A robot's arm turret may swing 46 degrees to each side of centre. Beyond that its motor hits a track, so something on the turning shaft must meet a fixed post.

- It mounts under a 42 mm hub on the shaft's lower end: six M4 threads on a 30 mm circle, two hardened 4 mm dowels on the same circle, midway between screws and standing out 6 mm, and an M6 thread in the middle.
- The post is round, 14 mm across, and stands 55.2 mm from the shaft's axis. Seen from below with the turret centred, one dowel stands 75° anticlockwise from the post, and the other lies opposite the first.
- Between hub and hull floor there are 9 mm.
- The drive can push against the post with 200 N m, at either end of the swing.
- Sealed hull, dry.
- Yearly need: 150.

One flat plate does the job: a disc with two horns, one for each end of the swing. Its radius is 21 mm on the post's side and 30 mm behind the horns. The horns' faces are radial, so they meet the post squarely. Each stands 46° + asin(7 / 55.2) = 53.3° from the post's middle position, which allows for the post's own radius. They reach 57 mm out, just past the contact at 54.7 mm.

200 N m gives 3.7 kN there. Where its root radius ends, 26 mm from the axis, the horn is 23 mm wide and 6 mm thick, and bends at about 200 MPa. 6061-T6 would have little in hand at that stress, so I choose 7075-T6.

Each horn's face runs into the disc through a radius of 5 mm, on the side in tension. In a sharp inner corner the stress there would be three times as high or more, past the 500 MPa at which 7075-T6 yields, and repeated stops could crack it. The radius brings the peak down to about 300 MPa.

The plate is laser-cut. The dowel holes are left out of that cut, and are drilled and reamed afterwards on a mill, to 4 H7 and a position of 0.015 mm, because the dowels carry the torque, 200 / 0.030 = 6.7 kN each, and must have no play. The post's 3.7 kN also pushes the plate sideways, half on each dowel, which brings the worse one to 8.4 kN. On 4 x 6 mm of hole that is 350 MPa, which 7075-T6 bears. All screws are countersunk, so the plate keeps 3 mm clear of the floor.

The model, in OpenSCAD:

```openscad
// Turret stop. It hangs under the lower hub, z downward; one of its two horns meets the turret post at each end of the swing.

$fn = 96;
eps = 0.01;

hub = 42;
hub_r = 15;
HUB_DOWEL_D = 4;
HUB_DOWEL_ANGLE = 30;
TURRET_SWING = 46;
TURRET_POST = [39, 39];
TURRET_POST_D = 14;
STOP_T = 6;
STOP_R = 57;
STOP_BACK_R = 30;
STOP_ROOT_R = 5;  // a sharp corner between horn and disc would yield
HORN_ANGLE = 14;
CLEAR = [[4, 4.5], [6, 6.6]];

post = -atan2(TURRET_POST[1], TURRET_POST[0]);
gap = TURRET_SWING + asin(TURRET_POST_D / 2 / norm(TURRET_POST));
back = gap + HORN_ANGLE;
root_x = hub / 2 + STOP_ROOT_R;
disc_end = gap - 2 * atan(STOP_ROOT_R / root_x);  // where the disc runs into the straight before the hollow
back_end = back + acos(STOP_BACK_R / STOP_R);     // where the horn's back touches the rear arc

function polar(r, angle, centre = [0, 0]) = centre + r * [cos(angle), sin(angle)];

function arc(r, from, to, centre = [0, 0], steps = 48) =
    [for (k = [0:steps]) polar(r, from + (to - from) * k / steps, centre)];

// the centre of the hollow between disc and horn
function root(s) = polar(STOP_ROOT_R, s * (gap - 90), polar(root_x, s * gap));

// The plate's outline, with the turret post's mid position on +x.
module outline() {
    polygon(concat(
        arc(hub / 2, -disc_end, disc_end),
        arc(STOP_ROOT_R, disc_end + 180, gap + 90, root(1)),
        [polar(STOP_R, gap), polar(STOP_R, back)],
        arc(STOP_BACK_R, back_end, 360 - back_end),
        [polar(STOP_R, -back), polar(STOP_R, -gap)],
        arc(STOP_ROOT_R, -gap - 90, -disc_end - 180, root(-1))
    ));
}

module ring(r, count, start = 0) {
    for (k = [0:count - 1])
        rotate(start + 360 * k / count) translate([r, 0, 0]) children();
}

// A through hole for a countersunk screw, its head at the top face.
module countersink(m) {
    r = lookup(m, CLEAR) / 2;
    mouth = 2.24 * m / 2;
    rotate_extrude()
        polygon([
            [0, -eps],
            [r, -eps],
            [r, STOP_T - (mouth - r)],
            [mouth + eps, STOP_T + eps],
            [0, STOP_T + eps]
        ]);
}

difference() {
    rotate(post) linear_extrude(STOP_T) outline();
    ring(hub_r, 6) countersink(4);
    countersink(6);
    ring(hub_r, 2, HUB_DOWEL_ANGLE)
        translate([0, 0, -eps]) cylinder(d = HUB_DOWEL_D, h = STOP_T + 2 * eps);
}
```
